Everything a wafer robot raises rests on one plate, which joins the head to two guide rods and an air cylinder; 300 are needed a year. From the middle between the rods and the plate's underside, with x right and y rearward, the 10 mm rods end at (±34, 0), with M5 threads; the piston rod pushes at (0, -5) through a 9 mm washer, and pulls by a collar with a 5.6 mm neck, 3.2 long, and an 11 mm head that ends at height 7; two springs push up with 8 N each round guides with M3 threads at (-34, ±22); and the head's flat floor has 4.5 mm holes at (-4, ±24.5) and (27, ±24.5), and seats for 3 mm dowels at (-42, -12) and (42, 12). A caught arm puts 8.5 N·m into each rod, neither the rods' spacing nor the cylinder's axis is exact, and the columns' tops are 1 mm below the lowered plate.

The plate must hold the rods stiffly, yet force neither them nor the piston rod out of line.

- **Making:** milled from 6061-T6, 98 × 70 × 8 mm, and anodised black.
- **Rods:** they butt on the flat underside. The 5.5 mm holes let each find its place within 0.25 mm before its M5 screw is tightened. A caught arm loads that screw with about 8,500 / 4.6 = 1,850 N, and 2.7 mm of plate remain under its head.
- **Piston rod:** a 6.2 mm hole in a 3 mm web gives the collar's neck 0.3 mm a side and 0.2 mm endways. The 12 mm room above takes its head.
- **Thickness:** at 8 mm the collar and the screw heads stay below the floor, which lies flat on top.
- **Head:** four M4 threads hold it. The two dowels are pressed into 2.98 mm holes, so they stay here when the head comes off.
- **Springs:** countersunk holes for the guides' screws.
- Two M4 threads enter the right edge.

The model, in OpenSCAD:

```openscad
// Lift plate.

$fn = 96;

eps = 0.01;

// turns that point a cutter's z along the way it goes in
UP = [0, 0, 0];
DOWN = [180, 0, 0];
LEFT = [0, -90, 0];
SIDES = [-1, 1];
PITCH_M4 = 0.7;
CLEAR_M3 = 3.4;
CLEAR_M5 = 5.5;
COUNTERBORE_M5 = 9.5;
HEAD_SINK_M5 = 5.3;
DOWEL_HOLE = 6;
DOWEL_PRESS = 2.98;  // the reamer for the piece that keeps the dowel
EDGE = 0.4;  // broken edges
BODY_D = 70;
GUIDE_X = 34;
LIFT_PORT_Y = 20;
BORE_Y = -5;  // the piston rod's axis
SPRING_Y = 22;
HEAD_W = 98;
LIFT_T = 8;
FLOAT_WEB = 3;
FLOAT_NECK = 5.6;
FLOAT_PLAY = 0.6;
FLOAT_ROOM = 12;
FLOOR_SCREWS = [for (x = [-4, 27], s = SIDES) [x, s * 24.5]];  // a ball-end key reaches them through windows in the head's front and rear walls, and the head lifts off whole
FLOOR_DOWELS = [for (s = SIDES) [s * 42, s * 12]];
SPRINGS = [for (s = SIDES) [-GUIDE_X, s * SPRING_Y]];

rods = [for (s = SIDES) [s * GUIDE_X, 0]];

function level(points, z) = [for (p = points) [p[0], p[1], z]];

// A round hole of [diameter, depth] corners at each point, going in along way.
module sink(points, way, steps) {
    last = steps[len(steps) - 1];
    section = concat(
        [[0, -eps], [steps[0][0] / 2, -eps]],
        [for (s = steps) [s[0] / 2, s[1]]],
        last[0] > 0 ? [[0, last[1]]] : []
    );
    for (p = points)
        translate(p) rotate(way) rotate_extrude() polygon(section);
}

module bore(points, way, d, depth)
    sink(points, way, [[d, 0], [d, depth]]);

module drill(points, way, d, depth)
    sink(points, way, [[d, 0], [d, depth], [0, depth + 0.3 * d]]);

// A blind thread, drilled three pitches deeper.
module tap(points, way, m, pitch, depth) {
    core = m - pitch;
    deep = depth + 3 * pitch;
    sink(points, way, [[m, 0], [m, depth], [core, depth], [core, deep], [0, deep + 0.3 * core]]);
}

module counterbore(points, way, d, clear, head, depth)
    sink(points, way, [[d, 0], [d, head], [clear, head], [clear, depth]]);

module countersink(points, way, m, clear, depth)
    sink(points, way, [[2.24 * m, 0], [clear, (2.24 * m - clear) / 2], [clear, depth]]);

// The plate with its top and bottom edges broken.
module blank() {
    hull() {
        translate([-HEAD_W / 2, -BODY_D / 2, EDGE])
            cube([HEAD_W, BODY_D, LIFT_T - 2 * EDGE]);
        translate([-HEAD_W / 2 + EDGE, -BODY_D / 2 + EDGE, 0])
            cube([HEAD_W - 2 * EDGE, BODY_D - 2 * EDGE, LIFT_T]);
    }
}

module plate() {
    through = LIFT_T + eps;
    neck = FLOAT_NECK + FLOAT_PLAY;
    difference() {
        blank();
        counterbore(level(rods, LIFT_T), DOWN, COUNTERBORE_M5, CLEAR_M5, HEAD_SINK_M5, through);  // the rods line up in their bushes before they are tightened
        countersink(level(SPRINGS, LIFT_T), DOWN, 3, CLEAR_M3, through);
        sink([[0, BORE_Y, 0]], UP, [[neck, 0], [neck, FLOAT_WEB], [FLOAT_ROOM, FLOAT_WEB], [FLOAT_ROOM, through]]);
        bore(level(FLOOR_SCREWS, 0), UP, 4, through);
        drill(level(FLOOR_DOWELS, LIFT_T), DOWN, DOWEL_PRESS, DOWEL_HOLE);
        tap([for (s = SIDES) [HEAD_W / 2, s * LIFT_PORT_Y, LIFT_T / 2]], LEFT, 4, PITCH_M4, 6);
    }
}

plate();
```
